A cast tool bracket has to sit centrally on a robot's tool flange each time it is refitted. Both pieces have a 50 H7 bore on the same axis: the flange's is 8 deep with a closed floor, and the bracket's runs through a floor 26 thick and has a 0.5 mm chamfer at its mouth. This part joins the two bores and stays in the flange when the bracket comes off. Six M10 screws clamp the faces together and a separate pin sets the angle, so it only locates, though a load of 100 kg may rest on it while the screws are loose; 400 a year.

Since it only centres, a plain ring will do. It is 15 long: 8 fill the flange's bore, and 7 stand out for the bracket. That is long enough to guide the bracket on, but too long to let it tilt free again: 6 of the 7 bear, and 0.02 of play over 6 allows a tilt of only about 0.2 degrees. So the bracket has to be drawn off square.

The outside is 49.98, which slides into both bores with 0.02 of play or a little more. Retaining compound holds the ring in the flange.

I turn it from thick-walled C45 tube, so little is left to bore. The 38 opening leaves a wall of 6. The chamfers on the ring's end and at the bracket's mouth take 1 of the 7, so with 100 kg resting on it the pressure is 981 / (50 × 6), about 3.3 MPa. All edges have 0.5 mm chamfers to find the bores, and the ring is blackened, which adds next to nothing to its diameter.

The model, in build123d:

```python
"""Tool pilot."""

import math
from collections import namedtuple
from build123d import *

STOCK = 3  # left on a casting's machined faces
SLIP = 0.02
X, Y, Z = Vector(1, 0, 0), Vector(0, 1, 0), Vector(0, 0, 1)


def rectangle(u0, u1, v0, v1, r=0):
    return [(u0, v0, r), (u1, v0, r), (u1, v1, r), (u0, v1, r)]


SIDE = {"x": lambda h: Plane.YZ.offset(h), "y": lambda h: Plane.XZ.offset(-h), "z": lambda h: Plane.XY.offset(h)}
WAY = {"x": X, "y": Y, "z": Z}


def segments(points):
    """The lines and arcs of a closed outline. A corner's third number is its radius, or, if negative, its chamfer."""
    ends = []
    for before, corner, after in zip([points[-1], *points], points, [*points[1:], points[0]]):
        c, r = Vector(*corner[:2]), corner[2] if len(corner) > 2 else 0
        a, b = (Vector(*before[:2]) - c).normalized(), (Vector(*after[:2]) - c).normalized()
        half = math.radians(a.get_angle(b)) / 2
        back = r / math.tan(half) if r > 0 else -r
        middle = [c + (a + b).normalized() * (r / math.sin(half) - r)] if r > 0 else []
        ends.append([c + a * back, *middle, c + b * back])
    out = []
    for this, following in zip(ends, [*ends[1:], ends[0]]):
        out += [s for s in (this, [this[-1], following[0]]) if (s[0] - s[-1]).length > 1e-5]
    return out


def wire(points):
    return Wire([Edge.make_line(*s) if len(s) == 2 else Edge.make_three_point_arc(*s) for s in segments(points)])


def sketch(axis, h, points):
    """An outline square to an axis: (y, z) across x, (x, z) across y, (x, y) across z."""
    return SIDE[axis](h) * Face(wire(points))


def spin(points, axis="z", centre=(0, 0), mode=Mode.ADD):
    """Revolves a section of (radius, place along the axis)."""
    origin, way = SIDE[axis](0).from_local_coords(centre), WAY[axis]
    out = Y if axis == "x" else -X
    revolve(Plane(origin, x_dir=out, z_dir=out.cross(way)) * Face(wire(points)), Axis(origin, way), mode=mode)


DRILL_POINT = 140
Seat = namedtuple("Seat", "place d high inner fit lead cored", defaults=(0, False, 0, False))  # a round recess or face above its floor
Flat = namedtuple("Flat", "place long wide high corner", defaults=(STOCK + 1, 0))  # a faced pad
Holes = namedtuple("Holes", "place spots d deep thread tap sink sunk fit flat fine point", defaults=(0, 0, 0, 0, False, False, 0, DRILL_POINT))  # fine: the pitch of a fine thread
Keyway = namedtuple("Keyway", "place long wide deep")
BackFace = namedtuple("BackFace", "place d inner high")  # the back of a flange, faced by a disc cutter from the side


def cutter(cut):
    """What a feature takes away."""
    if isinstance(cut, Flat):
        return [cut.place * Solid.extrude(sketch("z", 0, rectangle(-cut.long / 2, cut.long / 2, -cut.wide / 2, cut.wide / 2, cut.corner)), Z * cut.high)]
    if isinstance(cut, Keyway):
        return [cut.place * Solid.extrude(sketch("z", 1, rectangle(-cut.long / 2, cut.long / 2, -cut.wide / 2, cut.wide / 2, cut.wide / 2)), -Z * (cut.deep + 1))]
    r = cut.d / 2
    if isinstance(cut, BackFace):
        section, spots = rectangle(cut.inner / 2, r, -cut.high, 0), [(0, 0)]
    elif isinstance(cut, Seat):
        mouth = [(r, cut.high - cut.lead), (r + cut.lead, cut.high)] if cut.lead else [(r, cut.high)]
        section, spots = [(cut.inner / 2, 0), (r, 0), *mouth, (cut.inner / 2, cut.high)], [(0, 0)]
    else:
        step, low = (cut.tap / 2, cut.thread) if cut.tap else (cut.sink / 2, cut.sunk)
        tip = r / math.tan(math.radians(cut.point / 2)) if cut.d <= 25 and not cut.flat else 0
        section = [(0, -cut.deep - tip), (r, -cut.deep), *([(r, -low), (step, -low), (step, 2)] if step else [(r, 2)]), (0, 2)]
        spots = cut.spots
    tool = Solid.revolve(Plane.XZ * Face(wire(section)), 360, Axis.Z)
    return [cut.place * Pos(*s) * tool for s in spots]


def machine(cuts):
    for kind in (Flat, Seat, BackFace, Keyway, Holes):
        if tools := [tool for cut in cuts if isinstance(cut, kind) for tool in cutter(cut)]:
            add(tools, mode=Mode.SUBTRACT)


TOOL_BORE = 50
TOOL_BORE_DEEP = 8
TOOL_PILOT = rectangle(19, (TOOL_BORE - SLIP) / 2, -TOOL_BORE_DEEP, 7, -0.5)
section = TOOL_PILOT
cuts = ()

with BuildPart() as piece:
    spin(section)
    machine(cuts)

result = piece.part
```
